A copper base has to carry a steel cover that closes a sealed power device. This ring is the link between them. Heights are from the copper shoulder it rests on.

- Copper boss through it: 31.8 mm across, 2 mm high. Shoulder: 40.5 mm across.
- A steel tube, 32 mm inside and 34.5 mm outside, stands on its top face and pulls upward with 5,250 N for life.
- The cover's flange is 0.5 mm sheet, flat between diameters 37.5 and 40.5. It is joined last, gas-tight all round, when a chip that may not pass 125 °C is already inside.
- A 41 mm ring spanner must pass over it.
- Yearly need: 20,000.

The late joint decides this ring. One short resistance pulse heats only the seam, but it needs steel against steel, so the ring is mild steel brazed to the copper.

To gather the current, the top carries a ridge 0.3 mm high with a crest 0.4 mm wide and 45° flanks. It runs at 39 mm diameter, the middle of the cover's flat flange, and collapses as it welds.

The ring is turned from tube, with ridge and bore concentric. The bore is 32 mm, 0.2 mm over the boss. The outside is 40.5 mm, inside the spanner. At 1.5 mm thick it leaves 0.5 mm of boss standing to centre the tube. The braze covers 484 mm², so the 5,250 N pull averages 11 MPa. Nickel plating follows the brazing.

The part in build123d (millimetres):

```python
"""Weld ring."""

from build123d import *

FLANGE_D = 40.5
RING_T = 1.5
RIDGE_D, RIDGE_W, RIDGE_H = 39, 0.4, 0.3  # weld projection
RETAINER_BORE = 32
RIDGE_IN, RIDGE_OUT = (RIDGE_D - RIDGE_W) / 2, (RIDGE_D + RIDGE_W) / 2

# The ridge gathers the weld current. It is drawn whole; the weld flattens it and the cap sinks as far
with BuildPart() as part:
    with BuildSketch(Plane.XZ):
        Polygon((RETAINER_BORE / 2, 0), (FLANGE_D / 2, 0), (FLANGE_D / 2, RING_T), (RIDGE_OUT + RIDGE_H, RING_T), (RIDGE_OUT, RING_T + RIDGE_H),
                (RIDGE_IN, RING_T + RIDGE_H), (RIDGE_IN - RIDGE_H, RING_T), (RETAINER_BORE / 2, RING_T), align=None)
    revolve(axis=Axis.Z)

result = part.part
```
